Seven reagent bottles hang in the front bay of a laboratory instrument. This part lies loose beneath them and catches drips and breakages. Measure from the bay's left face, front face and floor.

- The bay is 704 mm long and 120 mm deep.
- Bottle centres are at 64, 160, 267, 374, 481, 579 and 668 mm, all 50 mm from the front. The first five are 80 mm across, the last two 65 mm.
- The lowest bottle undersides are 46 mm up.
- It must hold 1 litre.
- With the bottles out, it is lifted over a front sill 31 mm high. The front opening starts 30 mm from the left face; a shelf to the right of the bay is 32 mm high, and the tub that stands on it is taken out too.
- Acids, amines and dichloromethane may lie in it until it is emptied.
- Yearly need: 150.

One shallow dish under all seven bottles is easier to empty than seven cups. Polypropylene stands a short spill of these liquids. At 150 a year a hollow vacuum-forming tool is enough, and it asks for draft and round corners: 10° on the sides, and 9 mm radii outside at the floor.

The floor is 690 × 105 mm and the rim about 699 × 114 mm, so it drops into the bay with some 5 mm to spare lengthwise and 6 mm front to back. The wall is 3 mm and the height 26 mm. Inside that gives roughly 689 × 104 × 23 mm, about 1.6 litres. The rim stays 20 mm below the bottles.

The length is a compromise with the bay's end. The last bottle reaches 700.5 mm, so the tray covers it only when pushed against the right-hand end, and then by half a millimetre.

Nothing keeps it there, so the floor is nearly as large as the bay allows. One of 680 × 94 mm, slid to the left, would leave 14 mm of that bottle uncovered, and slid back, 10 mm of each large one, so acid could drip past it. With 690 × 105 mm the large bottles stay covered wherever it lies, and the last one all but 4 mm of its lower edge, which is rounded by 8 mm, so drips fall from further in.

The model, in OpenSCAD:

```openscad
// Tray, drawn upside down about the middle of its floor, not from the bay's faces.

$fn = 96;

HALF = 420;
SKIN = 3;
TRAY = [-408, 282, 43, 148];  // its floor's outer edges: left, right, front, rear, from a point 416 mm right of the bay's left face and 36 mm before its front face; only the floor's size is used here
TRAY_H = 26;
TRAY_DRAFT = 10;
CORNER = 9;  // outer fillet radius


// A ball with facet corners at its poles and where the drafted sides touch it.
module ball(r) {
    rotate_extrude()
        intersection() {
            circle(r, $fn = 72);
            translate([0, -r]) square([r, 2 * r]);
        }
}


// A tray upside down, its underside on z = -inset; it runs on below depth.
module tray_body(floor, inset, depth) {
    long = floor[1] - floor[0];
    wide = floor[3] - floor[2];
    hull()
        for (d = [CORNER, depth + CORNER]) {
            grow = d * tan(TRAY_DRAFT) - CORNER / cos(TRAY_DRAFT);
            for (x = [-1, 1], y = [-1, 1])
                translate([x * (long / 2 + grow), y * (wide / 2 + grow), -d])
                    ball(CORNER - inset);
        }
}


difference() {
    tray_body(TRAY, 0, TRAY_H);
    tray_body(TRAY, SKIN, TRAY_H + 1);
    // the open rim
    translate([-HALF, -HALF, -TRAY_H - HALF])
        cube([2 * HALF, 2 * HALF, HALF]);
}
```
